Two 12 V batteries, each 165 × 197 × 170 mm and 14.5 kg, stand side by side 1 mm apart and must slide in and out of a cart as one pack, lifted by its ends. This part carries them. It lies in a steel tray 200 mm wide between upturned lips, whose inner bends have a 2 mm radius; lengthwise there is room for 460 mm. From the tray's middle, lengthwise first, the tray has 6.6 mm holes at (182, 45) and (−182, −45) mm, reached only from below. A clamp bar over the batteries is pulled down by two M6 rods at ±174 mm on the centre line. Ten a year, in a damp place under a deck.

Once the pack is in, no one can hold a nut on top, so the plate itself must be the nut. I take 6 mm S235, which gives an M6 thread a full diameter of length. Four tapped holes serve the two clamp rods and the two bolts from below. They all lie outside the batteries, which end at 165.5 mm.

The plate is 390 × 195 mm, so it stays 2.5 mm from each lip, outside the bends' 2 mm radius. Two windows of 115 × 135 mm save about 1.5 kg and leave each battery a rim to stand on. Lifted by its ends, the plate bends with 142 N × 112 mm = 16 N m. The two 30 mm strips beside a window see about 44 MPa. It is laser-cut, drilled, tapped and powder-coated with the threads masked.

The part in CadQuery (millimetres):

```python
"""Battery cradle. Carries both batteries as one pack; tapped M6 for the tie rods, and for two bolts that lock it in the tray"""

import cadquery as cq

SIDES = (1, -1)
TAPPED_M6 = 6
PLATE_T = 6
BATTERY = (165, 197, 170)
BATTERY_GAP = 1
TRAY_L = 390
TIE_X = 174
CRADLE_W, CRADLE_WINDOW, CRADLE_BOLTS = 195, (115, 135), [(side * 182, side * 45) for side in SIDES]
BATTERY_X = (BATTERY[0] + BATTERY_GAP) / 2

CRADLE_HOLES = CRADLE_BOLTS + [(side * TIE_X, 0) for side in SIDES]

windows = (
    cq.Workplane("XY")
    .rarray(2 * BATTERY_X, 1, 2, 1)
    .rect(*CRADLE_WINDOW)
    .extrude(PLATE_T)
    .edges("|Z")
    .fillet(12)
)

result = (
    cq.Workplane("XY")
    .box(TRAY_L, CRADLE_W, PLATE_T, centered=(True, True, False))
    .edges("|Z")
    .fillet(12)
    .cut(windows)
    .faces(">Z")
    .workplane()
    .pushPoints(CRADLE_HOLES)
    .hole(TAPPED_M6)
)
```
